- Job: carry a lift motor ahead of a drone's left wing and fair it into the wing.
- Datum: centre of the motor's seat, on the thrust line.
- Motor mount: a plug 32 mm across reaching 13 mm behind the seat, with a 35 mm lip 1 mm thick. Four radial M3 screws at 45° to the wing's plane, 9 mm behind the seat.
- Wing: its leading edge crosses the thrust line 119.4 mm behind the seat and sweeps back 20° outboard. Square to the edge, the outside lies 9.2 mm above and 5.3 mm below the chord at 10 mm, 15.8 and 8.1 at 31 mm, 19.7 and 9.1 at 60 mm.
- Peg on the wing: 15 mm across, parallel to the thrust line and 3 mm above it, from 30 mm ahead of the edge to 16 mm behind. Its 12 mm bore takes the motor's 5.8 mm lead, drawn in blind.
- Load: 35 N thrust, 0.64 N m.
- Sun and rain. 120 a year.

A hollow shape saddled on a swept wing, with a guide for the lead inside, would need a costly tool with cores. At 120 a year I print it from PA12 powder and paint it.

The load is small. Glued round 30 mm of the peg, 35 N makes 35 / (π × 15 × 30) = 0.025 MPa, and 0.64 N m makes 640 / (π × 15 × 30 × 7.5) = 0.06 MPa. The walls are therefore 1.3 mm, for stiffness and handling.

From a 35 mm neck the body swells to about 55 mm, then tapers over the wing. A 5 mm fillet blends it in. Inside, a lining follows the wing with 0.15 mm for glue, and a sleeve takes the peg.

A funnel with a half angle of 40° leads the motor's lead into the peg's bore, as nobody can reach in there. It closes off a space beneath it, so 6 mm holes through the lining let the powder out. Flats under the four screw heads let them seat on the round neck.

The model, in CadQuery:

```python
"""Left inner pod. The origin is the centre of the motor's seat; z runs ahead along the thrust line, and y toward the wing's upper face."""

import math
import cadquery as cq

NOSE_HEIGHT = 665
SWEEP = 20
WING_CHORD = 260
COS, SIN, TAN = (f(math.radians(SWEEP)) for f in (math.cos, math.sin, math.tan))
CHORD = WING_CHORD * COS  # square to the leading edge
LEFT, RIGHT, LOWER, UPPER = -1, 1, -1, 1
WING_SHAPE = {UPPER: (45, 58, 59, 15, 26), LOWER: (27, 26, 10, 42, 24)}  # 20 over and 9 under the chord, reflexed
SKIN = 0.8
LAND, BOND = 4, 0.15  # the flat on which the skins meet at the trailing edge; glue line
POD_X, POD_TOP = 600, 566
POD_LINE = ((1, 17.5), (14, 17.7), (35, 20.5), (60, 24.8), (90, 27.5), (112, 26.5), (132, 23), (152, 17.3), (173, 9), (182, 4.5))
POD_WALL, POD_SCREW_DEPTH, POD_SCREW_SEAT, POD_BLEND = 1.3, 9, 17.3, 5
POD_PEG, POD_PEG_BORE, POD_PEG_UP, POD_PEG_ENDS = 15, 12, 3, (-30, 16)  # the wing's hollow peg: diameter, bore, height over the thrust line, and its ends along the stream from the leading edge
FUNNEL, POWDER_HOLE = (40, 32, 1), (6, 14.5)  # the pod's funnel to that peg: half angle, height, wall; the holes that empty the room under it, and their x
MOUNT_D = 32
MOUNT_LENGTH = 13
FAR = 100
LEADING_EDGE = NOSE_HEIGHT - POD_X * TAN - POD_TOP  # z where the wing's leading edge meets the pod's axis


def ordinate(shape, u):
    """Height of a surface over the chord line, at the fraction u * u of the chord."""
    s, n = u * u, len(shape) - 1
    return u * (1 - s) * sum(w * math.comb(n, k) * s ** k * (1 - s) ** (n - k) for k, w in enumerate(shape)) + SKIN * s


def surface_points(shapes, face, chord, depth=0.0, end=1.0):
    """Points of one surface in (aft, up), depth under the outside."""
    point = lambda u: cq.Vector((chord - LAND) * u * u, ordinate(shapes[face], u))
    steps = [math.sqrt(end) * k / 16 for k in range(17)]
    ways = [(point(u + 1e-5) - point(u - 1e-5)).normalized() for u in steps]
    points = [point(u) + cq.Vector(way.y, -way.x) * depth for u, way in zip(steps, ways)]
    return [(p.x, face * (p.y if p.y > 0.05 else 0)) for p in points]


def saddle(grow):
    """The front of the right wing under a pod, grown all round; span 0 is the pod's axis."""
    upper, lower = (surface_points(WING_SHAPE, face, CHORD, -grow, end=0.4 + grow / 50) for face in (UPPER, LOWER))
    section = cq.Plane(origin=(0, 0, LEADING_EDGE), xDir=(-SIN, 0, -COS), normal=(COS, 0, -SIN))
    half = lambda span: cq.Workplane(section).spline(upper[:0:-1] + lower).close().extrude(span)
    return half(FAR + 10 * grow).union(half(-FAR - 10 * grow))


def pod_body():
    """Saddled on the leading edge, with a lining that is bonded to both skins, a sleeve for the wing's peg and a funnel that leads the motor's lead into that peg."""
    origin = (0, POD_PEG_UP, LEADING_EDGE)
    peg = cq.Plane(origin=origin, xDir=(1, 0, 0), normal=(0, 0, -1))  # its z runs aft
    ahead, behind = POD_PEG_ENDS
    outer = [(r, -depth) for depth, r in POD_LINE]
    inner = [(MOUNT_D / 2 + 0.1, -MOUNT_LENGTH - 1), *((r - POD_WALL, z) for r, z in outer[2:])]
    (angle, height, wall), throat, lip, sleeve = FUNNEL, POD_PEG_BORE / 2 - 0.2, ahead - 1.3, POD_PEG / 2 + BOND + POD_WALL
    spread, back = math.tan(math.radians(angle)), wall / math.cos(math.radians(angle))
    mouth = throat + height * spread

    # the pod, blended into the wing where their surfaces meet
    pod = (
        cq.Workplane("YZ")
        .spline(outer)
        .lineTo(0, outer[-1][1])
        .lineTo(0, outer[0][1])
        .close()
        .revolve(360, (0, 0), (0, 1))
        .union(saddle(-BOND))
        .edges(cq.selectors.BoxSelector((-30, -30, -165), (30, 30, -100)))
        .fillet(POD_BLEND)
    )

    funnel = (
        cq.Workplane(cq.Plane(origin=origin, xDir=(1, 0, 0), normal=(0, 1, 0)))
        .polyline([
            (throat, ahead),
            (throat, lip),
            (mouth, lip - height),
            (mouth + back, lip - height),
            (sleeve, lip - (sleeve - throat - back) / spread),
            (sleeve, ahead),
        ])
        .close()
        .revolve(360, (0, 0), (0, 1))
    )

    # the room inside
    room = (
        cq.Workplane("XZ")
        .spline(inner)
        .lineTo(0, inner[-1][1])
        .lineTo(0, 0)
        .lineTo(inner[0][0], 0)
        .close()
        .revolve(360, (0, 0), (0, 1))
        .cut(saddle(BOND + POD_WALL))
        .cut(cq.Workplane(peg).workplane(offset=ahead).circle(sleeve).extrude(behind - ahead + 2))
        .cut(cq.Workplane(peg).workplane(offset=ahead).rect(POD_WALL, FAR).extrude(behind - ahead))
        .cut(funnel)
    )

    peg_hole = cq.Workplane(peg).workplane(offset=ahead - 0.3).circle(POD_PEG / 2 + BOND).extrude(behind - ahead + 0.8)
    powder_holes = (  # through the lining
        cq.Workplane(peg)
        .workplane(offset=-behind)
        .pushPoints([(side * POWDER_HOLE[1], 0) for side in (LEFT, RIGHT)])
        .circle(POWDER_HOLE[0] / 2)
        .extrude(2 * behind)
    )
    pod = pod.cut(room).cut(saddle(BOND)).cut(peg_hole).cut(powder_holes)

    head = cq.Workplane("YZ", origin=(POD_SCREW_SEAT, 0, -POD_SCREW_DEPTH)).circle(3).extrude(3)
    shank = cq.Workplane("YZ", origin=(POD_SCREW_SEAT - 3, 0, -POD_SCREW_DEPTH)).circle(1.7).extrude(6)
    screw = head.union(shank)
    for turn in range(45, 360, 90):
        pod = pod.cut(screw.rotate((0, 0, 0), (0, 0, 1), turn))
    return pod


result = pod_body().mirror("YZ")
```
